A pop filter rides on the arm of a microphone stand, and this bracket holds it there. The arm is a steel tube 9 mm square; use its axis as datum. An M4 × 40 thumb screw comes up from below, with a push-on cap 8.5 mm in diameter and 10 mm long on its tip, and presses the tube upward with up to 375 N.

The filter's flexible neck points out sideways, square to the tube. It ends in an M8×1 thread 10 mm long behind an 11 mm shoulder, with a lock nut 13 mm across flats and 4 mm thick. It loads the bracket with up to 0.5 N m.

The bracket must go on from the side and not turn on the tube. Keep within 6 mm above the tube, because another one closes down on it. 50,000 a year, black.

A C of flat steel, open to one side, slips over the tube. Its top arm lies flat on the tube's upper face, so the square section stops it turning. The thumb screw is tapped into the lower arm.

The strip is S355MC, the cold-forming grade, which takes the 5 mm bends. It measures 22 × 4 mm, which stays within the 6 mm above the tube. The screw's 375 N acts 13 mm from the middle of the back. Across the neck's 8 mm hole that makes about 140 MPa with the direct pull.

The lock nut sets the height. It measures 15 mm over its corners and needs a flat seat below the tube, clear of the 5 mm bend. With the tube's 9 mm and some air, the opening is 35 mm, and the M8×1 hole lies 18 mm below the tube's axis. The back stands 11 mm from the axis, so the neck's thread ends 0.75 mm short of the screw's cap.

It is blanked, bent twice at 1.25 thicknesses, tapped and coated.

The model, in CadQuery:

```python
"""Filter clamp. Its origin lies on the axis of the tube that it grips."""

import cadquery as cq

TUBE = 9
END_THREAD = 8
CLIP_T = 4
CLIP_W = 22
CLIP_R = 2
CLIP_OPEN = 35
CLIP_BACK = 11
CLIP_REACH = 7
BOSS_DROP = 18
BEND_RATIO = 1.25


def c_section(t, gap, reach, width):
    """A strip bent twice to a C that opens toward +y; its back is on y = 0, its top on z = 0."""
    r = BEND_RATIO * t
    inside = (
        cq.Workplane("XY")
        .box(width, reach - t, gap, centered=(True, False, False))
        .edges("|X and <Y")
        .fillet(r)
        .translate((0, t, -gap - t))
    )
    return (
        cq.Workplane("XY")
        .box(width, reach, gap + 2 * t, centered=(True, False, False))
        .edges("|X and <Y")
        .fillet(r + t)
        .translate((0, 0, -gap - 2 * t))
        .cut(inside)
    )


CLIP_L = CLIP_T + CLIP_BACK + CLIP_REACH

top, back = TUBE / 2 + CLIP_T, -CLIP_BACK - CLIP_T
clamp = c_section(CLIP_T, CLIP_OPEN, CLIP_L, CLIP_W).translate((0, back, top))
clamp = clamp.edges("|Z and >Y").fillet(CLIP_R)
clamp = clamp.cut(cq.Workplane("XY").circle(2).extrude(-2 * CLIP_OPEN))  # M4
clamp = clamp.cut(
    cq.Workplane("XZ", origin=(0, 0, -BOSS_DROP)).circle(END_THREAD / 2).extrude(CLIP_L)
)  # M8x1

result = clamp
```
